Between a junction block and the insulator that plugs into it, a 4 mm gap must be closed to IP55 round four live blades, each 10 x 3 mm and 13 mm from the next. The block's end face is flat and 54 mm high; facing it, the insulator carries rims 1.5 mm wide that frame each blade and together measure 53.5 x 18.5 mm, centred on the blades. Blades slide through each time the joint is made and must not drag the seal along, the gap can vary a little from joint to joint, and whatever is used near live parts must be V0. The need is 6,000 pieces a year.

The rims press along narrow lines and the gap varies, so the seal must yield a long way at low force. Closed-cell silicone foam of a V0 grade does this and takes up no water.

It is 6 mm thick and pressed to 4, a third of its thickness, so a small change in the gap still leaves it squeezed. The sheet is 54.6 x 23 mm. It covers the rims with 2.2 mm to spare at front and back, but only 0.5 mm at top and bottom, so it has to be stuck on squarely.

Four slots of 10.6 x 3.6 mm clear the blades by 0.3 mm all round, so they pass without pulling at the foam. Self-adhesive backing holds it to the block's flat face.

With even thickness and only straight-through cuts, a steel-rule die makes it from sheet.

The part in CadQuery (millimetres):

```python
"""Joint seal."""

import cadquery as cq

WALL = 2
PLAY = 0.3
POLE_PITCH = 13
POLES = {net: (1.5 - i) * POLE_PITCH for i, net in enumerate(["N", "L1", "L2", "L3"])}
BLADE_Y = -3.5
BLADE_W = 10
BLADE_T = 3
BODY_Z = 2 * POLE_PITCH + WALL / 2
FOAM_T = 6
FOAM_Y = (-15, 8)

seal = (
    cq.Workplane("YZ")
    .center(sum(FOAM_Y) / 2, 0)
    .rect(FOAM_Y[1] - FOAM_Y[0], 2 * (BODY_Z + PLAY))
    .extrude(FOAM_T)
)

slots = (
    cq.Workplane("YZ")
    .pushPoints([(BLADE_Y, z) for z in POLES.values()])
    .rect(BLADE_W + 2 * PLAY, BLADE_T + 2 * PLAY)
    .extrude(FOAM_T)
)

result = seal.cut(slots)
```
